In a delivery robot, leads from the base meet the upper body at a panel socket. This part holds the socket up where a technician can reach it. Heights are from the deck it stands on.

- Two M4 threads in the deck, 52 mm apart, with the socket's axis midway.
- Socket: M28 thread with a flat 13 mm from its axis, for a 3 mm panel whose upper face is at 87 mm. Under the panel it has a 32 mm flange and reaches 20 mm below the upper face. Its nut above is 32 mm across flats.
- A cover at 38 to 41 mm and a second deck at 83 to 91 mm lift off over the part; each has a 44 mm hole.
- Several leads, up to 6 mm thick, leave sideways below the cover.
- Load: a plug pushed and twisted on by hand.
- 300 a year.

A closed-topped tube does the whole job. At 40 mm outside it leaves 2 mm all round in the 44 mm holes, and its 34 mm bore passes the socket's 32 mm flange. The top is the 3 mm panel, with a 28.6 mm hole whose flat stops the socket from turning when the plug is twisted.

The leads need a way out under the cover. Two windows, each 100° wide, run from 3 to 34 mm high, ending 4 mm below it. They face away from the screws, so the remaining wall stands directly over the two ends of the foot. That foot is a 64 × 14 mm slot shape, 3 mm thick, and the screw heads clear the tube by about 2 mm.

At 300 a year I print it in ABS rather than pay for a mould with side cores. It is printed solid, standing on its foot, with supports under the top and in both windows, whose upper edges each cross a gap of about 30 mm.

The model, in OpenSCAD:

```openscad
// Trunk sleeve. Stands on the middle deck and holds a socket up through the cover and the top deck, which lift off over it.

$fn = 96;
eps = 0.01;

SIDES = [1, -1];  // the two opposite sides of the sleeve's axis
CLEAR_M4 = 4.5;
MID_Z = 141;
MID_T = 8;
MID_TOP = MID_Z + MID_T;
TRUNK_D = 40;
TRUNK_WALL = 3;
TRUNK_TOP = 236;
TRUNK_FOOT = [64, 14];
TRUNK_SCREWS = 52;
TRUNK_WINDOW = [100, 34];  // arc, top
SOCKET_D = 28;
SOCKET_FLAT = 13;

// A socket's thread, with the flat that clocks it.
module socket_section(play = 0) {
    difference() {
        circle(d = SOCKET_D + 2 * play);
        translate([-SOCKET_D, SOCKET_FLAT + play])
            square(2 * SOCKET_D);
    }
}

module foot() {
    difference() {
        hull()
            for (s = SIDES)
                translate([s * (TRUNK_FOOT[0] - TRUNK_FOOT[1]) / 2, 0])
                    circle(d = TRUNK_FOOT[1]);
        for (s = SIDES)
            translate([s * TRUNK_SCREWS / 2, 0])
                circle(d = CLEAR_M4);
    }
}

// A sleeve on a foot; its closed top is the panel for a socket.
module sleeve_on_foot(t, height) {
    difference() {
        union() {
            linear_extrude(t)
                foot();
            cylinder(d = TRUNK_D, h = height);
        }
        translate([0, 0, -eps])
            cylinder(d = TRUNK_D - 2 * TRUNK_WALL, h = height - TRUNK_WALL + eps);
        translate([0, 0, -eps])
            linear_extrude(height + 2 * eps)
                socket_section(0.3);
    }
}

module window() {
    arc = TRUNK_WINDOW[0];
    top = TRUNK_WINDOW[1];
    rotate([0, 0, -arc / 2])
        rotate_extrude(angle = arc)
            translate([TRUNK_D / 4, TRUNK_WALL])
                square([TRUNK_D * 3 / 4, top - TRUNK_WALL]);
}

difference() {
    sleeve_on_foot(TRUNK_WALL, TRUNK_TOP - MID_TOP);
    for (s = SIDES)
        rotate([0, 0, s * 90])
            window();
}
```
